Please draw a bumper for the roller unit of a hanging robot platform. The platform weighs about 3 kg with its load and drifts at around 0.14 m/s. When it touches a wall or another platform that squarely faces the roller unit, this part must meet it first.

Distances are outward from the roller unit's middle plane. Two level M5 bolts, 37 mm apart, stick out of the unit. Their nuts end at 13.7 mm and the bolts at 31 mm. They are to hold the bumper as well. The parts to protect reach 19 mm. With the platform parked, a cord hangs down 12 mm out, midway between the bolts, and must stay free.

People handle the platform, so nothing sharp. Yearly need: 60.

A touch at 0.14 m/s carries only ½ × 3 × 0.14² = 0.03 J, so the bar needs reach and sound threads more than bulk. It is milled from aluminium 6061, which takes an M5 thread directly and needs no loose nuts in front.

The back sits 26 mm out, so each bolt enters by 5 mm, one thread diameter. The threads are 6.2 mm deep and blind, which keeps the front face closed. With 10 mm of thickness the front stands at 36 mm, 17 mm beyond the parts it protects. The hanging cord has 14 mm free behind it.

The outline is a slot shape, 46 × 9 mm, with round ends centred on the bolts. The height leaves 2 mm of metal above and below each thread. The front edge is rounded to 3 mm for hands and walls. Fingers reach the back edge too, and left square from the mill it would be sharp, which the brief rules out. So it has a 0.5 mm chamfer all round, cut together with the outline. At the back face itself this leaves 1.5 mm of metal above and below each thread. Threads and outline are cut from the back, then the part is turned over for the rounding.

CAD program (build123d, mm):

```python
"""Outer bar. A bumper: it meets a wall or a neighbour before the rollers do.

z = 0 is the bar's back, 26 mm out from the roller unit's middle plane; z points outward and x runs from bolt to bolt.
"""

from build123d import *

DRILL_POINT = 0.3
BOLT_AT = 18.5
BAR_T = 10
BAR_H = 9
BAR_ROUND = 3
BAR_CHAMFER = 0.5  # fingers reach the back edge
BAR_THREAD, BAR_DRILL = 6.2, 7.5
UP = (Align.CENTER, Align.CENTER, Align.MIN)


def outline(points, plane=Plane.XY):
    """A polygon on a plane, facing the way the plane does."""
    area = sum(a[0] * b[1] - b[0] * a[1] for a, b in zip(points, [*points[1:], points[0]]))
    with BuildSketch(plane) as sketch:
        Polygon(*(points if area > 0 else points[::-1]), align=None)
    return sketch.sketch


def bore(places, d, depth, align=UP):
    with Locations(*places):
        Cylinder(d / 2, depth, align=align, mode=Mode.SUBTRACT)


def drilled(place, d, depth):
    """A blind hole along z that ends in the drill's point."""
    revolve(place * outline([(0, 0), (d / 2, 0), (d / 2, depth), (0, depth + DRILL_POINT * d)], Plane.XZ), Axis(place), mode=Mode.SUBTRACT)


BAR_HOLES = [(x * BOLT_AT, 0) for x in (1, -1)]

with BuildPart() as part:
    with BuildSketch():
        SlotCenterToCenter(2 * BOLT_AT, BAR_H)
    extrude(amount=BAR_T)
    fillet(part.edges().group_by(Axis.Z)[-1], BAR_ROUND)
    chamfer(part.edges().group_by(Axis.Z)[0], BAR_CHAMFER)
    bore(BAR_HOLES, 5, BAR_THREAD)  # tapped M5
    for p in BAR_HOLES:
        drilled(Pos(*p), 4.2, BAR_DRILL)

result = part.part
```
